- Joins a toy drone's propeller to its shaft and takes the motor's drive.
- Datum: top face of the upper bronze bush (flange 3.3 mm, bore 1.5 mm), z up.
- Shaft: knurled end of 1.2 mm, 10.7 mm from the head's bearing face to the tip. The head runs under a lower bush whose face is at z −8.0. End float wanted: 0.35 mm.
- Pinion: 11 teeth, module 0.3, 20°, shift +0.25, tips 4.05 mm, z −0.1 to 2.8, centres 5.55 mm, possibly 0.1 closer.
- Propeller: its 4.5 mm hub rests at z 2.4. Its bore is 3.0 mm with flats 2.5 apart, 4.4 deep. A 1.2 × 4 mm tapping screw seats at z 7.6 and is undone for repairs.
- Surrounding wall: radius 5.3.
- 1.8 mN m rated, up to 18,500 rpm, 7 mN m blocked; lift 0.37 N.
- Damp air; no grease.
- 400,000 a year.

One moulding has to be gear, shaft coupling and propeller seat. Nylon 6 suits all three: it wears well dry, grips a knurl, and holds the thread that the screw forms. It swells in damp air, so the teeth are thinned by 0.08 mm.

Twenty-six teeth with a shift of −0.25 give 8.25 mm over the tips. At 7 mN m the tooth force is 7 / 3.9 = 1.8 N over a 2 mm face.

The shaft's bore is blind, 1.16 mm wide and 2.35 mm deep. Pressing stops when the shaft meets the floor, which leaves 10.7 − 2.35 − 8.0 = 0.35 mm of float without a gauge. A 3.4 mm collar, 0.25 mm high, keeps the wheel off the bush.

Above the wheel stands a 2.9 mm spigot with flats 2.4 mm apart. The flats carry the torque, so the screw only holds the propeller down. Its 0.95 mm pilot ends 0.6 mm above the shaft's bore.

The spigot is 4.2 mm high, 0.2 mm less than the propeller's bore is deep. With a spigot of the full 4.4 mm, nylon that swells by 1% adds 0.04 mm, and the hub then stands on the spigot's end and not on the wheel. At 4.2 mm the same swelling leaves a gap of 0.16 mm for the tolerances of both mouldings, and the screw still reaches 3.0 mm into the spigot.

The part in CadQuery (millimetres):

```python
"""Rotor gear. Heights are the whole drone's: the brief's datum, the upper bush's top face, is at z = 24.4 here."""

import math
import cadquery as cq

HUB_SCREW_L = 4
HUB_PILOT_D = 0.95
HUB_SEAT_Z = 32
SPIGOT_D = 2.9
SPIGOT_FLATS = 2.4
SPIGOT_TOP_Z = 31  # 0.2 short of the end of the propeller's bore, so that the hub rests on the wheel
MODULE = 0.3
GEAR_TEETH = 26
SHIFT = 0.25
GEAR_BACKLASH = 0.08
DEDENDUM = 1.45
GEAR_Z = (24.8, 26.8)
THRUST_D, THRUST_Z = 3.4, 24.55  # the gear's thrust collar
SHAFT_END_D = 1.2
SHAFT_Z = (16.2, 26.9)
PRESS = 0.04
LEAD_IN = 0.3


def tan(angle):
    return math.tan(math.radians(angle))


def polar(r, angle):
    return r * math.cos(math.radians(angle)), r * math.sin(math.radians(angle))


def level(z):
    return cq.Workplane("XY", origin=(0, 0, z))


def stud(d, z0, z1):
    """A round boss or hole, d across."""
    return level(z0).circle(d / 2).extrude(z1 - z0)


def turned(profile):
    """A profile of (radius, height) swept about Z."""
    return cq.Workplane("XZ").polyline(profile).close().revolve(360, (0, 0), (0, 1))


def spigot_outline(z, grow=0):
    """Round with two flats: they drive the propeller, and its screw carries no torque."""
    r, x = SPIGOT_D / 2 + grow, SPIGOT_FLATS / 2 + grow
    y = math.sqrt(r**2 - x**2)
    return (
        level(z)
        .moveTo(x, -y)
        .lineTo(x, y)
        .threePointArc((0, r), (-x, y))
        .lineTo(-x, -y)
        .threePointArc((0, -r), (x, -y))
        .close()
    )


def teeth(count, shift, backlash, z):
    """Involute teeth of 20 degrees, one of them on +X."""
    pitch_r = MODULE * count / 2
    base_r, tip_r, root_r = pitch_r * math.cos(math.radians(20)), pitch_r + MODULE * (1 + shift), pitch_r - MODULE * (DEDENDUM - shift)
    half = (MODULE * (math.pi / 2 + 2 * shift * tan(20)) - backlash) / (2 * pitch_r)

    def involute(r):
        pressure = math.acos(min(base_r / r, 1))
        return math.tan(pressure) - pressure

    flank = [(r, math.degrees(half + involute(pitch_r) - involute(r))) for r in (root_r + (tip_r - root_r) * f for f in (0, 0.3, 0.55, 0.8, 1))]
    root_a, tip_a = flank[0][1], flank[-1][1]
    wheel = level(z).moveTo(*polar(root_r, -root_a))
    for k in range(count):
        at, gap = 360 * k / count, 180 / count
        wheel = (
            wheel.spline([polar(r, at - a) for r, a in flank[1:]], includeCurrent=True)
            .threePointArc(polar(tip_r, at), polar(tip_r, at + tip_a))
            .spline([polar(r, at + a) for r, a in flank[-2::-1]], includeCurrent=True)
            .threePointArc(polar(root_r, at + gap), polar(root_r, at + 2 * gap - root_a))
        )
    return wheel.close()


def make_gear():
    """The shaft's knurl goes into a blind bore, whose floor stops the press and sets the end float; the propeller's screw goes in from above."""
    r = (SHAFT_END_D - PRESS) / 2
    shoulder_z = SPIGOT_TOP_Z - LEAD_IN
    spigot = spigot_outline(GEAR_Z[1]).extrude(shoulder_z - GEAR_Z[1])
    tip = cq.Solid.makeLoft([spigot_outline(shoulder_z).val(), spigot_outline(SPIGOT_TOP_Z, -LEAD_IN / 2).val()], True)
    bore = turned([(0, THRUST_Z), (r + LEAD_IN / 2, THRUST_Z), (r, THRUST_Z + LEAD_IN), (r, SHAFT_Z[1]), (0, SHAFT_Z[1])])
    return (
        teeth(GEAR_TEETH, -SHIFT, GEAR_BACKLASH, GEAR_Z[0])
        .extrude(GEAR_Z[1] - GEAR_Z[0])
        .union(stud(THRUST_D, THRUST_Z, GEAR_Z[0]))
        .union(spigot.union(cq.Workplane(obj=tip)))
        .cut(bore)
        .cut(stud(HUB_PILOT_D, HUB_SEAT_Z - HUB_SCREW_L - 0.5, SPIGOT_TOP_Z))
    )


result = make_gear()
```
